A servo motor's encoder needs a lid that keeps out splashing coolant (IP65) at up to about 95 °C. Take the rear bracket's sealing face as datum. A 1 mm rubber gasket lies on it, to be squeezed to 0.8 mm. The bracket's 54.4 mm spigot continues to a flat end 9.0 mm behind the datum, and M3 threads lie at ±26.5, ±15.2 mm from the axis. The encoder is 48 mm across, and its wires reach 32.6 mm back. On top, centred 15.0 mm behind the datum, sits a socket with a 28 × 24.6 mm flange. It needs a 14 × 9 mm opening, four M2.5 threads at ±8 along and ±7.5 across, and two M2 threads at ±7.5 across. Tie screw heads in two opposite corners, 135° and 315° (upper left and lower right, seen from the rear), want guarding from knocks; they are 8 mm across, lie 35 mm from the axis and end 3.7 mm ahead of the datum. Keep within 60 mm square, 35 mm above the axis on top and 50 mm behind the datum; 30,000 are needed yearly.

Glass-filled PBT keeps its shape at 95 °C, and moulding gives the arms, lugs and socket step in one shot. Walls are 2 mm, with 0.6° of draft on the main faces.

Rubber alone would let the squeeze depend on how hard the screws are turned. Four ribs inside therefore land on the spigot's flat end, 9.0 mm behind the datum, and stop the cover with the gasket at 0.8 mm.

The cover ends 35.8 mm behind the datum. Its screw seats are sunk 4.1 mm below that end, enough for washer, lock washer and M3 head, 3.9 mm together.

On top, a flat step 31 mm wide seats the socket 32 mm above the axis. The wall there is only about 4 mm, less than the 5 mm brass inserts, so these come through inside and must have closed ends to keep water out. A slide forms the window and the insert holes. Two lugs, 4 mm thick and hollowed from the front, reach out behind the tie screws.

CAD program (FreeCAD, mm):

```python
"""Encoder cover. z runs along the shaft to the rear, from the motor's mounting face, and y is up; the datum, the bracket's sealing face, lies at z = 88.5."""

import math
import FreeCAD as App
import Part
from FreeCAD import Vector

BODY = 59.6  # across the flats, at the partings
SIDE_ARM, TOP_ARM, DRUM_R = 19.6, 18.4, 29.5  # half widths of the cross, and the drum between its arms
SIDE_ARM_CORNER, TOP_ARM_CORNER, ARM_ROOT = 2.2, 1.4, 0.8
BRACKET_END = 88.5
WALL_Z, WALL_T = 94.5, 3
COVER_SPIGOT_D = 54.4
COVER_SCREWS = [(x * 26.5, y * 15.2) for x in (-1, 1) for y in (-1, 1)]
MOULD_DRAFT = 0.6
GASKET_T = 0.8
COVER_Z = BRACKET_END + GASKET_T
COVER_END, COVER_EDGE = 124.3, 0.6
COVER_FOOT = 20  # half width of the cover's lower arm
STOP_ANGLE, STOP_R, STOP_W = 41, 25, 2.6  # ribs that land on the bracket and set the gasket's squeeze
COVER_WALL = 2
LUG_Z, LUG_T, LUG_CORNER, LUG_RIM, LUG_POCKET = 94.3, 4, 2.4, 1, 2
RECESS_Z, RECESS_X, RECESS_Y = 120.2, 22.6, 10
STEP_W, STEP_TOP, STEP_END, STEP_CORNER, STEP_EDGE = 31, 32, 121, 2.5, 0.5
ENCODER_SOCKET_Z = 103.5
ENCODER_WELL = (ENCODER_SOCKET_Z - 7, ENCODER_SOCKET_Z + 7, 9)
ENCODER_SCREWS = [(ENCODER_SOCKET_Z + u * 8, v * 7.5) for u in (-1, 1) for v in (-1, 1)]
ENCODER_SOCKET_SCREWS = [(ENCODER_SOCKET_Z, v * 7.5) for v in (-1, 1)]
INSERT_WALL = 0.5


def outline_wire(outline, z, less):
    """Joins an outline's arcs (x, y, radius, first angle, last angle) with straight edges, moved inward by less."""
    arcs = []
    for x, y, r, first, last in outline:
        r += -less if last > first else less  # clockwise arcs are hollow
        angles = [math.radians(a) for a in (first, (first + last) / 2, last)]
        arcs.append([Vector(x + r * math.cos(a), y + r * math.sin(a), z) for a in angles])
    edges = []
    for arc, following in zip(arcs, arcs[1:] + arcs[:1]):
        edges.append(Part.Arc(*arc).toShape())
        if arc[-1].distanceToPoint(following[0]) > 1e-6:
            edges.append(Part.LineSegment(arc[-1], following[0]).toShape())
    return Part.Wire(edges)


def drafted(outline, start, end, angle):
    """A prism that narrows from z = start to z = end."""
    less = abs(end - start) * math.tan(math.radians(angle))
    return Part.makeLoft([outline_wire(outline, start, 0), outline_wire(outline, end, less)], True, True)


def rounded_off(prism, radius):
    """Rounds the edges of the prism's rear or upper face."""
    return prism.makeFillet(radius, max(prism.Faces, key=lambda f: f.CenterOfMass.z).Edges)


def from_above(shape):
    """Places a shape over the motor; its coordinates are (z, x, y)."""
    rotation = App.Rotation(Vector(1, 1, 1), 240)
    return shape.transformed(App.Placement(Vector(0, 0, 0), rotation).toMatrix())


def rounded_rectangle(x, y, length, width, corner):
    return [(x + sx * (length / 2 - corner), y + sy * (width / 2 - corner), corner, a, a + 90)
            for sx, sy, a in ((1, 1, 0), (-1, 1, 90), (-1, -1, 180), (1, -1, 270))]


def oblong(start, end, width, corner=1.0):
    return rounded_rectangle((start + end) / 2, 0, end - start, width, corner)


def cross_quarter(arm, less):
    """From the side arm's corner to the corner of the upper arm."""
    side, top = SIDE_ARM_CORNER - less, TOP_ARM_CORNER - less
    half, drum = BODY / 2 - less, DRUM_R - less
    root_y = SIDE_ARM - less + ARM_ROOT
    root_x = arm - less + ARM_ROOT
    side_x = math.sqrt((drum + ARM_ROOT) ** 2 - root_y ** 2)
    top_y = math.sqrt((drum + ARM_ROOT) ** 2 - root_x ** 2)
    first = math.degrees(math.atan2(root_y, side_x))
    last = math.degrees(math.atan2(top_y, root_x))
    return [
        (half - side, SIDE_ARM - less - side, side, 0, 90),
        (side_x, root_y, ARM_ROOT, 270, 180 + first),
        (0, 0, drum, first, last),
        (root_x, top_y, ARM_ROOT, 180 + last, 180),
        (arm - less - top, half - top, top, 0, 90),
    ]


def cross_outline(foot=TOP_ARM, less=0.0):
    """The section of bracket and cover: a drum with four arms, open at the corners for the screws."""
    upper, lower = cross_quarter(TOP_ARM, less), cross_quarter(foot, less)
    return (upper
            + [(-x, y, r, 180 - b, 180 - a) for x, y, r, a, b in reversed(upper)]
            + [(-x, -y, r, 180 + a, 180 + b) for x, y, r, a, b in lower]
            + [(x, -y, r, -b, -a) for x, y, r, a, b in reversed(lower)])


def corner_outlines(radius, less=0.0):
    """Fill the two corners of the cross where the tie screws lie."""
    side = BODY / 2 - 5
    return [rounded_rectangle(s * (side - BODY) / 2, s * (BODY - side) / 2, side - 2 * less, side - 2 * less, radius - less)
            for s in (-1, 1)]


def cover_mouth():
    """The cover's mouth: it slips over the bracket's spigot and leaves lands for the screws."""
    end = COVER_END - COVER_WALL
    radius = COVER_SPIGOT_D / 2 + 0.2
    less = (end - COVER_Z) * math.tan(math.radians(MOULD_DRAFT))
    drum = Part.makeCone(radius, radius - less, end - COVER_Z, Vector(0, 0, COVER_Z))
    arms = [
        rounded_rectangle(0, 0, 2 * (TOP_ARM - COVER_WALL), BODY - 2 * COVER_WALL, 1),
        rounded_rectangle(0, 0, BODY - 2 * COVER_WALL, 2 * (COVER_SCREWS[-1][1] - 3.2), 1),
    ]
    return drum.fuse([drafted(arm, COVER_Z, end, MOULD_DRAFT) for arm in arms]).removeSplitter()


def screw_recesses(more=0.0):
    return [drafted(rounded_rectangle(x * (RECESS_X + 10), y * (RECESS_Y + 10), 20 + 2 * more, 20 + 2 * more, 2 + more),
                    COVER_END + 1, RECESS_Z - more, MOULD_DRAFT)
            for x in (-1, 1) for y in (-1, 1)]


def cover_room():
    room = cover_mouth().cut(screw_recesses(COVER_WALL))
    rib = drafted(oblong(STOP_R, DRUM_R, STOP_W, corner=0.5), COVER_END - 1, WALL_Z + WALL_T, 0.5)
    ribs = [rib.rotated(Vector(0, 0, 0), Vector(0, 0, 1), half + side * STOP_ANGLE) for side in (-1, 1) for half in (0, 180)]
    return room.cut(ribs).removeSplitter()


def cover_screw_holes():
    depth = RECESS_Z - COVER_Z
    end_radius = 1.85 - depth * math.tan(math.radians(0.5))
    return [Part.makeCone(1.85, end_radius, depth, Vector(x, y, COVER_Z)) for x, y in COVER_SCREWS]


def cover_wells():
    """The socket's window and the holes of its inserts, which a slide forms."""
    wells = [from_above(drafted(oblong(*ENCODER_WELL), STEP_TOP, 26.5, 1))]
    for d, places in ((2.5, ENCODER_SCREWS), (2, ENCODER_SOCKET_SCREWS)):
        for z, x in places:
            wells.append(Part.makeCylinder(d / 2 + INSERT_WALL, STEP_TOP - 26.5, Vector(x, 26.5, z), Vector(0, 1, 0)))
    return wells


def lug_pockets():
    """They reach from the cover's flanks to a thin rim."""
    end = LUG_Z + LUG_POCKET
    flanks = drafted(cross_outline(COVER_FOOT, -0.2), LUG_Z, end, -2)  # widens as the pockets narrow
    return [drafted(corner, LUG_Z, end, 2).cut(flanks) for corner in corner_outlines(LUG_CORNER, LUG_RIM)]


cover = drafted(cross_outline(COVER_FOOT), LUG_Z, COVER_Z, MOULD_DRAFT)
shell = rounded_off(drafted(cross_outline(COVER_FOOT), LUG_Z, COVER_END, MOULD_DRAFT), COVER_EDGE)
step = from_above(rounded_off(drafted(oblong(COVER_Z, STEP_END, STEP_W, corner=STEP_CORNER), BODY / 2 - 1, STEP_TOP, MOULD_DRAFT), STEP_EDGE))
lugs = [rounded_off(drafted(corner, LUG_Z, LUG_Z + LUG_T, MOULD_DRAFT), COVER_EDGE) for corner in corner_outlines(LUG_CORNER)]  # the lugs guard the tie screws
for solid in [shell, step] + lugs:
    cover = cover.fuse(solid).removeSplitter()
cover = cover.cut(lug_pockets())
cover = cover.cut(screw_recesses())
cover = cover.cut(cover_room())
cover = cover.cut(cover_screw_holes())
cover = cover.cut(cover_wells())

result = cover.removeSplitter()
Part.show(result)
```
